Where a servo's lead leaves its metal case, something must protect the cores, hold them against a tug and close the opening. From the middle of the case's base, x outward along the lead, z up:
- Seat: a sill at z 3.2, between posts 6.14 mm apart there. The end wall's inside leans from x 10.17 at z 3.2 to x 10.5 at z 9.5.
- Opening in that wall: 4.4 mm wide at the top, open upward, and going on down to the base as a channel for the lead. The wall's outside is at x 11.5.
- The next case part closes the top at z 9.5, but only with its end wall, from x 10.5 outward. Further in it is open.
- Circuit board: 0.8 mm thick, z 4.2 to 5.0, 5.4 mm wide, ending at x 9.4. It needs support there. The cores are soldered through it, and its shoulders, further in, stop against the posts.
- Three 1.1 mm cores, 1.15 mm apart, lie on the board at z 5.55 and fold down outside the wall. They can be threaded before soldering.
- Grease, 0 to 60 °C; 50,000 a year.

Grease and a squeezed fit point to NBR rubber, moulded in one piece.

The body is a block 6.1 mm wide with its outer face sloped like the end wall, so it bears on the wall over its full height. Its top is drawn 0.2 mm above the seam at z 9.5. The upper case part is open over the body, so when the screws close it presses only on the nose described below, and through that holds the body down on the sill.

A groove 0.6 mm deep takes the end of the board. Directly above it a slot of 3.2 x 0.9 mm passes the three cores, which measure 3.4 x 1.1 mm together, so they are gripped by 0.2 mm. Over 1.5 mm of length, at about 0.5 MPa and a friction of 0.3 in grease, that holds only some 2 x 3.2 x 1.5 x 0.5 x 0.3 = 1.4 N. A harder tug goes through the solder joints to the board, whose shoulders stop against the posts. Past the board's end the slot is closed all round, since the lead is threaded before soldering.

A nose fills the wall's opening from z 7.4 upward. It is 4.6 mm wide in the 4.4 mm opening and stops at x 11.4, inside the case's outline. Below it the opening stays free for the lead to fold down.

The model, in CadQuery:

```python
"""Grommet."""

from math import radians, tan
import cadquery as cq

LENGTH = 23.0
LOWER_SEAM = 9.5
CORE_DRAFT = 3.0
SEAM_BREAK = 0.1
WALL = 1.0
FLOOR_R = 0.5
SHELF = 3.2
DECK_UNDER = 17.0
MOTOR_LENGTH = 12.0
BOARD_THICKNESS = 0.8
BOARD_ENDS = (-9.8, 9.4)
BOARD_TOP = DECK_UNDER - MOTOR_LENGTH
BOARD_Z = BOARD_TOP - BOARD_THICKNESS
WIRE_D = 1.1
WIRE_PITCH = 1.15
CHANNEL_WIDTH = 4.4
GROMMET_X, GROMMET_WIDTH, NOSE_Z = 8.8, 6.1, 7.4
GROMMET_SQUEEZE, WIRE_SQUEEZE = 0.2, 0.2


def lean(height, angle):
    return height * tan(radians(angle))


def end_wall_x(z):
    """The inside of the bottom case's end wall, which goes on down to the base as the floor of the lead's channel."""
    return LENGTH / 2 - WALL - lean(LOWER_SEAM - z, CORE_DRAFT)


def grommet_openings():
    """The groove that holds the board's end, and above it the slot that grips the three cores; from the base."""
    groove = cq.Workplane("XY", origin=(BOARD_ENDS[1] - LENGTH, 0, BOARD_Z)).box(
        LENGTH, GROMMET_WIDTH, BOARD_THICKNESS, centered=(False, True, False)
    )
    slot_length = LENGTH + BOARD_ENDS[1]
    slot = cq.Workplane("XY", origin=(LENGTH / 2 - slot_length, 0, BOARD_TOP)).box(
        slot_length, 2 * WIRE_PITCH + WIRE_D - WIRE_SQUEEZE, WIRE_D - WIRE_SQUEEZE, centered=(False, True, False)
    )
    return groove.union(slot)


top = LOWER_SEAM + GROMMET_SQUEEZE
nose = cq.Workplane("XY", origin=(GROMMET_X, 0, NOSE_Z)).box(
    LENGTH / 2 - SEAM_BREAK - GROMMET_X, CHANNEL_WIDTH + GROMMET_SQUEEZE, top - NOSE_Z, centered=(False, True, False)
)
grommet = (
    cq.Workplane("XZ")
    .polyline([(GROMMET_X, SHELF), (end_wall_x(SHELF), SHELF), (end_wall_x(top), top), (GROMMET_X, top)])
    .close()
    .extrude(GROMMET_WIDTH / 2, both=True)
    .faces(">X")
    .edges("not |Y")
    .fillet(FLOOR_R)
    .union(nose)
    .cut(grommet_openings())
)

result = grommet
```
